Four quadcopter arms, 6 mm thick, are squeezed between a main plate above and this part below. Measured from the middle, M3 screws pass up through it at (±37, 0), (±47, ±35.5), (±43, ±16) and (±15.25, ±15.25). A driver must also reach M2 board screws on a 20 mm square. Each arm leaves at 55° to the long axis and is 18 mm wide where the main plate's support ends, 7 mm beyond its outermost screw; inward from there its edges flare by 12° a side. A motor lifts 25 N at a point 96 mm further out. The machine lands on the screw heads, on grass. We build 300 machines a year, with one of these in each.

Thrust tips each arm about the edge of its support, so the inner end pushes down on this plate. With the centre-line screw 42 mm inside that edge, the push is about 25 × 96/42 = 57 N, spread round several screws. A flat 3 mm plate of phenolic laminate, routed from sheet, takes that. But phenolic is only the nearest sheet in our shop, and a seventh as stiff as the 3K twill carbon laminate that the plate is sized for. For any machine that flies, this plate must be cut from the carbon.

Its four lobes reach as far out as the main plate's support, but stay 2.5 mm inside the arms' edges, so no lobe stands out beside an arm to catch. Where the plate crosses the gaps between the arms, its edge does stand out, about 6 mm past their roots, and grass can catch there. Between the lobes it narrows to a 42 mm waist.

The fourteen screw holes are 3.2 mm with a small lead-in on the routed face. I fit that face downward, so the lead-ins meet the screws as they come up. Four 4.5 mm holes on the 20 mm square let the driver through to the board screws.

CAD program (CadQuery, mm):

```python
"""Clamp plate. Its lobes stay inside the arms' edges. It is fitted routed face down, so that its lead-ins meet the screws."""

import math
import cadquery as cq

M3_CLEAR = 3.2
EDGE_BREAK = 0.3  # on the routed face of each plate, and as the lead-in of its M3 holes
CLAMP_T = 3
MID_POST_X = 43
MID_POST_Y = 16
STACK = 30.5
MINI_STACK = 20
WAIST_R = 6
THROAT_R = 7
CENTRE_NUT_X, LOBE_NUT_X, LOBE_NUT_Y = 37, 47, 35.5
LOBE_PAST_NUT, LOBE_FLARE, LOBE_R = 7, 12, 3
CLAMP_WAIST_W, CLAMP_INSET = 42, 2.5
CLAMP_END_X, DRIVER_HOLE_D = 49, 4.5
ARM_ANGLE = 55
BEAM_W = 18
M3_HOLE = {"diameter": M3_CLEAR, "cskDiameter": M3_CLEAR + 2 * EDGE_BREAK, "cskAngle": 90}


def polar(length, angle):
    return cq.Vector(length * math.cos(math.radians(angle)), length * math.sin(math.radians(angle)), 0)


def at_y(point, angle, y):
    """The x at which a line through the point, at that angle, reaches y."""
    return point.x + (y - point.y) / math.tan(math.radians(angle))


def four(x, y):
    """A place in each quadrant: front left, front right, rear left, rear right."""
    return [(sx * x, sy * y) for sx in (-1, 1) for sy in (-1, 1)]


def both_sides(half):
    """The corners of a whole outline from those of its right half."""
    return half + [(x, -y, r) for x, y, r in reversed(half)]


LOBE_NUT = cq.Vector(LOBE_NUT_X, LOBE_NUT_Y, 0)
ALONG, ACROSS = polar(1, ARM_ANGLE), polar(1, ARM_ANGLE + 90)
LOBE_IN = LOBE_NUT + ALONG * LOBE_PAST_NUT + ACROSS * (BEAM_W / 2)
LOBE_OUT = LOBE_IN - ACROSS * BEAM_W
INNER_ANGLE, OUTER_ANGLE = ARM_ANGLE - LOBE_FLARE, ARM_ANGLE + LOBE_FLARE
MID_POSTS = four(MID_POST_X, MID_POST_Y)
ARM_NUTS = [(-CENTRE_NUT_X, 0), (CENTRE_NUT_X, 0)] + four(LOBE_NUT_X, LOBE_NUT_Y)
STACK_NUTS = four(STACK / 2, STACK / 2)
NUTS = STACK_NUTS + ARM_NUTS


inner, outer = LOBE_IN - ACROSS * CLAMP_INSET, LOBE_OUT + ACROSS * CLAMP_INSET
end_y = outer.y - (outer.x - CLAMP_END_X) * math.tan(math.radians(OUTER_ANGLE))
rear = [(at_y(inner, INNER_ANGLE, CLAMP_WAIST_W / 2), CLAMP_WAIST_W / 2, WAIST_R),
        (inner.x, inner.y, LOBE_R), (outer.x, outer.y, LOBE_R), (CLAMP_END_X, end_y, THROAT_R)]
corners = both_sides([(-x, y, r) for x, y, r in reversed(rear)] + rear)

plate = cq.Workplane("XY").polyline([(x, y) for x, y, _ in corners]).close().extrude(CLAMP_T)
for x, y, radius in corners:
    plate = plate.edges(cq.selectors.NearestToPointSelector((x, y, CLAMP_T / 2))).fillet(radius)

result = (
    plate
    .faces(">Z").workplane(origin=(0, 0, 0))
    .rarray(MINI_STACK, MINI_STACK, 2, 2).hole(DRIVER_HOLE_D)  # a driver reaches the small stack's screws
    .faces(">Z").edges().chamfer(EDGE_BREAK)
    .faces(">Z").workplane(origin=(0, 0, 0))
    .pushPoints(NUTS + MID_POSTS).cskHole(**M3_HOLE)
)
```
